Please seal the joint between a motor's frame and the connector box on top of it against water jets. Frame temperature is about 100 °C, and 20,000 are needed a year.

Origin: the connector's axis; x runs along the motor toward the rear, y across. The box's foot has a recess from x = -29.6 to 20.9 and y = ±20.6. When the box is screwed down, four metal pads touch the frame and leave 1.6 mm between the recess and the frame. The pads are 6.4 mm across, at x = ±8.2, y = ±14. A blind hollow in the box opens into the recess at x = -27.5 to -21.1, y = ±18, so nothing presses on a seal there.

These must stay open inside the joint:

- a rubber lead grommet, 22 mm across the motor by 9.5 mm, centred at x = 12.5
- an earth terminal's window, x -15.5 to 5, y ±9, with an arm to y = -17 between x = ±5

The frame's top is flat only to y = ±19.5; beyond that run grooves.

The pads fix the clamped height, so thickness alone sets the squeeze. NBR sheet of 2 mm closed to 1.6 mm is squeezed by a fifth. It is flat, so a steel-rule die cuts it.

The outside follows the recess with 0.15 mm of play, 50.2 by 40.9 mm. I merge all the inner cut-outs into one opening: a 23.2 by 34.8 mm rectangle clears the four pads and the window's arm, a slot clears the grommet by 0.3 mm, and a third cut clears the rest of the window. Separate holes would leave thin strips between pads and grommet that seal nothing.

The frame round the opening is narrowest at the sides, 3.05 mm wide. The outer 0.95 mm of that hangs over the frame's grooves, so 2.1 mm seals. That is the place to watch in the water test. Behind the grommet the band is 3.2 mm wide, all of it on flat metal. At the front the box's hollow leaves part of the band unpressed, but at least 5.6 mm between the hollow and the opening still seals.

The model, in OpenSCAD:

```openscad
// Box gasket. A frame round the box's pads, which stop its squeeze at a fifth.

$fn = 96;

lead_slot_at = 114;
lead_slot = [19, 9.5];
box_front = -30.5;
box_rear = 21.8;
box_w = 43;
box_screw_at = [8.2, 14];
box_pad_d = 6.4;
box_window = [-15.5, 18];  // front, width
box_gasket_t = 2;
box_lip = 0.9;
ear_l = lead_slot[0] + 3;
power_at = 101.5;

module rounded_rect(size, r) {
    offset(r = r)
        square([size[0] - 2 * r, size[1] - 2 * r], center = true);
}

// Slot along y, with its overall length and width
module slot(length, width) {
    hull()
        for (side = [-1, 1])
            translate([0, side * (length - width) / 2])
                circle(d = width);
}

module box_foot(inset) {
    translate([(box_front + box_rear) / 2, 0])
        rounded_rect([box_rear - box_front - 2 * inset, box_w - 2 * inset], 1);
}

linear_extrude(height = box_gasket_t, center = true)
    difference() {
        box_foot(box_lip + 0.15);
        translate([lead_slot_at - power_at, 0])
            slot(ear_l + 0.6, lead_slot[1] + 0.6);
        rounded_rect([for (at = box_screw_at) 2 * at + box_pad_d + 0.4], box_pad_d / 2);
        rounded_rect([-2 * box_window[0], box_window[1]], 1);
    }
```
